- Sits at the end of a robot's welding torch: carries current to the contact tip and lets shielding gas into the nozzle.
- Datum: the neck's end face is 0, forward positive, in mm.
- Copper neck, Ø16: internal thread M12×1.75, 16 deep, with a Ø12.2 relief in the first 3.5.
- Nozzle insulator: internal thread M12×1 from 5.5 to 22. It screws back against this part at 3 and closes everything round it up to 22.
- Contact tip: M6 thread, 8 long, seated at 40.
- Nozzle bore round it: Ø18.4.
- A wire liner of Ø4 runs through from behind, with the gas round it.
- Current: 350 A at 60% duty.
- Has to be tightened with a spanner.
- 1,000 a year.

Heat from 350 A at 60% duty equals that of 271 A steady. The current should enter through a flat face, not only a thread, so a collar of Ø16 × 3 mm seats on the neck. Outside the relief it touches on 84 mm², about 3.2 A/mm². The relief also takes the thread's run-out, so that the collar can seat.

I turn it from brass C360, which conducts well enough and cuts clean threads. A 12 mm stub enters the neck, and the insulator's thread runs in front of the collar up to 17 mm.

A Ø7 bore from behind leaves 26 mm² for gas round the liner. Two cross holes of Ø2 at 27 mm give four outlets, 5 mm in front of the insulator's end. The section there is the weakest: about 35 mm², or 7.7 A/mm².

The front is Ø10.6 with two flats, 9 mm apart and 7 mm long, for the spanner.

The part in OpenSCAD (millimetres):

```openscad
// Gas diffuser.

$fn = 96;
eps = 0.01;

PITCH = 1;        // M6
TAP_DRILL = 5;    // M6
NECK_D = 16;
TIP_AT = 40;
INSULATOR_THREAD = 12;
GAS_BORE = 7;

NECK_THREAD = 12;
DIFFUSER_STUB = 12;
COLLAR = 3;
INSULATOR_THREAD_END = 17;
DIFFUSER_R = 5.3;
DIFFUSER_FLATS = 9;

TIP_THREAD = 6;
TIP_THREAD_DEPTH = 10;
GAS_WAY_DEPTH = 40.5;

// A half section of (radius, z).
DIFFUSER = [
    [0, -DIFFUSER_STUB],
    [NECK_THREAD / 2 - 1.2, -DIFFUSER_STUB],
    [NECK_THREAD / 2, 1.2 - DIFFUSER_STUB],
    [NECK_THREAD / 2, 0],
    [NECK_D / 2, 0],
    [NECK_D / 2, COLLAR],
    [INSULATOR_THREAD / 2, COLLAR],
    [INSULATOR_THREAD / 2, INSULATOR_THREAD_END - 0.7],
    [DIFFUSER_R, INSULATOR_THREAD_END],
    [DIFFUSER_R, TIP_AT - 0.5],
    [DIFFUSER_R - 0.5, TIP_AT],
    [0, TIP_AT]
];

module gas_way() {
    translate([0, 0, -DIFFUSER_STUB - eps])
        cylinder(d = GAS_BORE, h = GAS_WAY_DEPTH + eps);
}

// The tapped hole for the contact tip, with its drill running on past the thread.
module contact_tip() {
    drilled_depth = TIP_THREAD_DEPTH + 3 * PITCH;
    translate([0, 0, TIP_AT - drilled_depth])
        cylinder(d = TAP_DRILL, h = drilled_depth + eps);
    translate([0, 0, TIP_AT - TIP_THREAD_DEPTH])
        cylinder(d = TIP_THREAD, h = TIP_THREAD_DEPTH + eps);
}

module gas_holes() {
    for (turn = [0, 90])
        rotate(turn)
            translate([6, 0, 27])
                rotate([0, -90, 0])
                    cylinder(d = 2, h = 13);
}

module spanner_flats() {
    for (turn = [0, 180])
        rotate(turn)
            translate([DIFFUSER_FLATS / 2, -12, TIP_AT - 7])
                cube([8, 24, 7 + eps]);
}

difference() {
    rotate_extrude() polygon(DIFFUSER);
    gas_way();
    contact_tip();
    gas_holes();
    spanner_flats();
}
```
